- Gives a guide rail and a gear rack one common flat base on a floor track's tube.
- Datum: the rail's centreline. The rack lies on the + side.
- Tube below: top 130 wide, from -80 to +50, with corners of 16 mm radius; the seat covers 3.5 m of it.
- Rail: 28 wide, M8 screws every 80. Two rails butt at the seat's middle, with their first screws 30 from the joint.
- Rack: 29 x 29, back at +50, M8 screws at +61 every 125.
- Pinion: its teeth reach in to +73, and its lower face is level with the rack's underside.
- Two locating bars are welded on between rail and rack.
- Peak rack load: 7 kN along, 2.7 kN sideways, 2.5 kN up or down. Rail load: about 7 kN at each carriage shoe.
- 240 a year.

Rail and rack must stay parallel and level, so they share one bar, 100 wide, 18 thick and 3,500 long, sawn from S235 flat. Welding would spoil a finished face. The bar is therefore ground only once it sits in the straightened track.

Grinding takes 0.4 mm off under the rail and under the rack. The 36 mm strip between them keeps its full height and carries the locating bars.

The bar ends at +70, 3 mm short of the pinion's teeth, which would otherwise run on its top face. That leaves 20 mm under the rack, all of it beyond the tube's side. The tube's flat top ends at +34, so the lever to the middle of the meshing teeth, at +76, is 42 mm. There 2.5 kN over one screw pitch bends the bar at about 16 MPa.

All M8 threads go right through, 17.6 mm deep: 44 for the rails and 28 for the racks.

The model, in build123d:

```python
"""Rack seat. Carries the master rail and the rack. The rail on the track's other tube is set parallel to it from the carriage.

x = 0 is the track's middle: the master rail's centreline lies at x = -370, and the brief's + side is toward -x. z = 0 is the bar's underside.
"""

import math
from collections import namedtuple
from build123d import *

SECTION_L = 7000
SEAT_BAR = 18
SEAT_W = 50
SEAT_L = SECTION_L / 2
RACK_SEAT_XS = (-440, -340)
SEAT_STOCK = 0.4
SEAT_T = SEAT_BAR - SEAT_STOCK
RAIL_W = 28
RAIL_X = 370
RAIL_SCREW_PITCH, RAIL_END, RACK_SCREW_PITCH = 80, 30, 125
MODULE = 3
RACK_W = 29
RACK_X = -446
RACK_SCREW_X = 15
Thread = namedtuple("Thread", "pitch clear head key")
ISO = {3: Thread(0.5, 3.4, 5.5, 2.5), 4: Thread(0.7, 4.5, 7, 3), 5: Thread(0.8, 5.5, 8.5, 4), 6: Thread(1, 6.6, 10, 5), 8: Thread(1.25, 9, 13, 6),
       10: Thread(1.5, 11, 16, 8), 12: Thread(1.75, 13.5, 18, 10), 16: Thread(2, 17.5, 24, 14), 20: Thread(2.5, 22, 30, 17)}
DOWEL_FLOAT = 2
WAYS = {"+X": Vector(1, 0, 0), "-X": Vector(-1, 0, 0), "+Y": Vector(0, 1, 0), "-Y": Vector(0, -1, 0), "+Z": Vector(0, 0, 1), "-Z": Vector(0, 0, -1)}
MIDDLE = (0, 0)
CUT = Mode.SUBTRACT
DRILL_POINT = math.tan(math.radians(31))
Bore = namedtuple("Bore", "side level at d depth kind fine", defaults=(0,))
Seat = namedtuple("Seat", "side floor at d depth lead", defaults=(0,))
Flat = namedtuple("Flat", "side floor at size depth corner", defaults=(0,))
Slot = namedtuple("Slot", "side floor at d depth toward")


def point(side, level, at):
    a, b = at
    return Vector(*{"X": (level, a, b), "Y": (a, level, b), "Z": (a, b, level)}[side[-1]])


def facing(side, level, at=MIDDLE):
    return Plane(point(side, level, at), x_dir=WAYS["+Y" if side[-1] == "X" else "+X"], z_dir=WAYS[side])


def outward(side, level, by):
    return level + by if side[0] == "+" else level - by


def row(count, pitch):
    return [(k - (count - 1) / 2) * pitch for k in range(count)]


def bores(kind, side, level, spots, d, depth):
    return [Bore(side, level, at, d, depth, kind) for at in spots]


def tapped_through(side, level, spots, m, t):
    return bores("tap", side, level, spots, m, t + 2.5 * ISO[m].pitch)


def pitch_of(hole):
    return hole.fine or ISO[hole.d].pitch


def drilled(hole):
    """The drill's diameter, and how deep its full diameter goes."""
    if hole.kind == "tap":
        return round((hole.d - pitch_of(hole)) * 20) / 20, hole.depth + 2 * pitch_of(hole)
    return (hole.d - 0.25, hole.depth + 1) if hole.kind == "ream" else (hole.d, hole.depth)


def drill(holes):
    """Drilled, tapped, reamed and flat-bottomed ("sink") holes. Threads stand at their major diameter."""
    tools = []
    for h in holes:
        d, end = drilled(h)
        below = [(d / 2, -h.depth), (d / 2, -end)] if d < h.d else []
        outline = [(0, 0), (h.d / 2, 0), (h.d / 2, -h.depth), *below, (0, -end - (d / 2 * DRILL_POINT if h.kind != "sink" else 0))]
        section = Face(Wire.make_polygon([(x, 0, z) for x, z in outline]))
        tools.append(Solid.revolve(section, 360, Axis.Z).moved(facing(h.side, h.level, h.at).location))
    add(tools, mode=CUT)


def block(xs, ys, zs, mode=Mode.ADD):
    with Locations((sum(xs) / 2, sum(ys) / 2, sum(zs) / 2)):
        Box(*(abs(b - a) for a, b in (xs, ys, zs)), mode=mode)


def turn(axis, profile, at=MIDDLE, mode=Mode.ADD):
    """A profile of (radius, place along the axis), revolved about an axis through at."""
    face = Face(Wire.make_polygon([point(axis, s, (at[0] + r, at[1])) for r, s in profile]))
    revolve(face, Axis(point(axis, 0, at), WAYS["+" + axis]), mode=mode)


def cone(axis, steps, at=MIDDLE, mode=Mode.ADD):
    """A solid of revolution through (radius, place) steps."""
    turn(axis, [(0, steps[0][1]), *steps, (0, steps[-1][1])], at, mode)


def slot_face(cut, inset=0):
    middle, other = (point(cut.side, cut.floor, at) for at in (cut.at, cut.toward))
    with BuildSketch(Plane(middle, x_dir=other - middle, z_dir=WAYS[cut.side])) as oblong:
        SlotCenterToCenter(DOWEL_FLOAT, cut.d - 2 * inset)
    return oblong.sketch


def machine(cuts):
    """Milled seats, each with its lead-in chamfer, dowel slots and flats."""
    for c in cuts:
        top = outward(c.side, c.floor, c.depth)
        if isinstance(c, Seat):
            mouth = [(c.d / 2, outward(c.side, top, -c.lead)), (c.d / 2 + c.lead, top)] if c.lead else [(c.d / 2, top)]
            cone(c.side[-1], [(c.d / 2, c.floor), *mouth], c.at, CUT)
        elif isinstance(c, Slot):
            extrude(slot_face(c), c.depth, mode=CUT)
        else:
            with BuildSketch(facing(c.side, c.floor, c.at)) as flat:
                RectangleRounded(*c.size, c.corner) if c.corner else Rectangle(*c.size)
            extrude(flat.sketch, c.depth, mode=CUT)


HALF_RAIL_SCREW_YS = [RAIL_END + y for y in range(0, int(SEAT_L / 2) - RAIL_END, RAIL_SCREW_PITCH)]  # from a rail joint, which lies in the middle of a seat
RAIL_SEAT_YS = [j * y for j in (-1, 1) for y in HALF_RAIL_SCREW_YS]
RACK_SEAT_YS = row(int(SEAT_L) // RACK_SCREW_PITCH, RACK_SCREW_PITCH)
RACK_BACK = RACK_W - MODULE
TRACK_SHOULDERS = [(RACK_X + RACK_BACK, -1), (-RAIL_X - RAIL_W / 2, 1)]  # their faces, and the way that they look
RACK_SEAT_CUTS = [Flat("+Z", SEAT_T, (x + i * SEAT_W / 2, 0), (SEAT_W, SEAT_L), SEAT_STOCK) for x, i in TRACK_SHOULDERS]
RACK_SEAT_HOLES = tapped_through("+Z", SEAT_T, [(-RAIL_X, y) for y in RAIL_SEAT_YS] + [(RACK_X + RACK_SCREW_X, y) for y in RACK_SEAT_YS], 8, SEAT_T)

with BuildPart() as part:
    block(RACK_SEAT_XS, (-SEAT_L / 2, SEAT_L / 2), (0, SEAT_BAR))
    machine(RACK_SEAT_CUTS)
    drill(RACK_SEAT_HOLES)

result = part.part
```
